Behind the two driven wheels of a pool cleaner, a third point must rest on the floor and take the drive's reaction. It turns on a 4 mm stainless rod whose axis is 20 mm above the floor and 95 mm behind the wheel axle, between two cheeks 24.6 mm apart. With 3 N m of peak torque at the wheels and 10 N of hose drag it bears 46 N. The cleaner travels at about 8 m/min and often turns nearly on the spot, which drags this part sideways over tile or plaster. It is always wet, with sand about and no grease. Plan for 30,000 a year.

The rod's height sets the diameter at 40 mm. Acetal resists wear and runs on a wet steel rod without grease; the bore is 4.2 mm at its middle for easy running in sandy water, and draft opens it to 4.45 mm at the ends. So a new roller bears only near the middle. Even on a band 2 mm wide the pressure is 46 / (4 × 2) = 5.8 MPa, about a tenth of acetal's strength, and the band widens as it wears in.

Because it is dragged sideways in every turn, the tread is crowned by 1 mm and its edges are rounded. On a flat floor it touches near the middle, and no sharp edge catches in a tile joint.

The hub tapers from 9.2 mm at the web to 8.4 mm at its ends. It is 24 mm long and the rim 1 mm shorter at each end, so only the small hub faces can rub on the cheeks, with 0.3 mm of play each side. Both faces are cored to a 2.5 mm web under a rim 2 to 3.4 mm thick. The mould parts at the crown.

The model, in CadQuery:

```python
"""Tail roller. The origin is its middle and z its axis, which lies across the cleaner when fitted."""

import math
import cadquery as cq

WALL = 2.5
RIB = 2.0
DRAFT = 0.6
ROD_D = 4
TAIL_D = 40
TAIL_W = 24
TAIL_HUB_D = 9
SIDES = (-1, 1)


def lean(length, angle=DRAFT):
    return length * math.tan(math.radians(angle))


def turned(*points):
    """Revolves a half section, given as (radius, height), about the z axis."""
    return cq.Workplane("XZ").polyline(points).close().revolve(360, (0, 0, 0), (0, 1, 0))


def moulded_bore(start, waist, end, d):
    """A bore whose two core pins meet at its waist."""
    return turned((0, start), (d / 2 + lean(waist - start), start), (d / 2, waist), (d / 2 + lean(end - waist), end), (0, end))


def web_recess(inner_r, outer_r, face, floor):
    """Cores the roller out from one face down to its web."""
    slim = lean(abs(face - floor), 2)
    return turned((inner_r, face), (outer_r, face), (outer_r - slim, floor), (inner_r + slim, floor))


r, half, hub_r = TAIL_D / 2, TAIL_W / 2, TAIL_HUB_D / 2

# The crowned tread stands 1 mm proud at its middle, and its rims are rounded by 1 mm
rim = half - 1
crown_r = (rim**2 + 1) / 2
crown_x = r - crown_r
round_x = math.sqrt((crown_r - 1) ** 2 - (rim - 1) ** 2)
scale = crown_r / (crown_r - 1)
flat_end = crown_x + round_x
tread_x, tread_z = crown_x + round_x * scale, (rim - 1) * scale

result = (
    cq.Workplane("XZ")
    .moveTo(0, -half)
    .lineTo(hub_r, -half)
    .lineTo(hub_r, -rim)
    .lineTo(flat_end, -rim)
    .tangentArcPoint((tread_x, -tread_z), relative=False)
    .threePointArc((r, 0), (tread_x, tread_z))
    .tangentArcPoint((flat_end, rim), relative=False)
    .lineTo(hub_r, rim)
    .lineTo(hub_r, half)
    .lineTo(0, half)
    .close()
    .revolve(360, (0, 0, 0), (0, 1, 0))
)
for side in SIDES:
    result = result.cut(web_recess(hub_r - 0.3, r - 1 - RIB, side * half, side * WALL / 2))
result = result.cut(moulded_bore(-half, 0, half, ROD_D + 0.2))
```
